Inside the low-voltage door of a pad-mounted transformer, the handle turns a latch cam through 90° and the cam throws two rods. Design the pin that couples a rod to the cam.

The pin's axis is 28 mm from the cam's. The cam is 5 mm thick and the rod 8 mm, both of stainless 304 with 8.2 mm holes. The rod lies on the side away from the door and must swing freely. Cam and pin are fitted together from inside the cabinet; the rod is hung on afterwards, and must come off again for service.

The door's skin is 26 mm from the cam. On that side the centre of a 10 mm stop pin comes to 14 mm from this pin's axis.

The handle needs an estimated 4 N m, still to be tested. With the rods fully thrown, the pin lies in line with the cam's axis and the rod, so a rod that jams there leaves the handle hardly any lever. After an estimated 0.3 mm of play and give the lever is √(28² − 27.7²) = 4.1 mm, and that one rod could take it all: 4,000 / 4.1 = 980 N. The cabinet is damp, from −25 to 40 °C, and nobody greases the latch. We need 600 a year, two per transformer.

Cam and rod are both stainless and run dry, so a stainless pin could gall in them. The pin is therefore brass C360, turned complete from bar.

A head of 12 × 2 mm sits on the door side, so the pin can't drop through into the cabinet. Toward the door nothing holds it until the clip is on: 26 − 2 = 24 mm lie free behind the head, and the shank is only 16.3 mm long. The fitter therefore keeps a finger behind the head while hanging the rod or taking it off. It passes the stop pin with 14 − 5 − 6 = 3 mm to spare. The shank is 7.9 mm, which leaves 0.3 mm of play in the holes.

A groove 6 mm in diameter takes an E-clip, which comes off without damage. It starts 13.3 mm from the head: 5 + 8 mm of metal plus 0.3 mm, so the clip never pinches the rod.

The rod pulls 6.5 mm off the cam's middle plane. That gives 980 × 6.5 / 48 = 133 MPa in the shank. Half-hard C360 bar yields at 170 MPa or more, so the pin holds, but only by a factor of 1.3, and only if the 0.3 mm of play and give is there. At 0.18 mm the lever is 3.2 mm, the load 1,250 N and the shank at 170 MPa, where it starts to bend. The play and give must therefore be measured along with the handle's torque. The groove lies beyond the rod, so its thin section takes none of this bending. A 0.5 mm chamfer leads the tip into the holes.

The model, in CadQuery:

```python
"""Cam pin."""

import cadquery as cq

E_CLIP = {6: (12, 0.7), 9: (18.5, 1.1), 12: (23, 1.3)}  # by groove: outside, thickness
PIN_D = 8
HEAVY_LINK_T = 5
LINK_PLAY = 0.3
ROD_T = 8
CAM_PIN_GRIP = HEAVY_LINK_T + ROD_T + LINK_PLAY


def clip_groove(d, groove, z):
    """The stretch of a pin's outline that takes an E-clip whose near face lies at z."""
    end = z + E_CLIP[groove][1] + 0.05
    return [(d / 2, z), (groove / 2, z), (groove / 2, end), (d / 2, end)]


def clipped_end(z, grip):
    """A running pin's outline from its shoulder at z, through grip, to the tip behind its E-clip."""
    d, tip = PIN_D - 0.1, z + grip + 3
    return [(d / 2, z), *clip_groove(d, 6, z + grip), (d / 2, tip - 0.5), (d / 2 - 0.5, tip), (0, tip)]


grip = CAM_PIN_GRIP

pin = (
    cq.Workplane("XZ")
    .polyline([(0, -2), (6, -2), (6, 0), *clipped_end(0, grip)])
    .close()
    .revolve(360, (0, 0, 0), (0, 1, 0))
)

result = pin
```
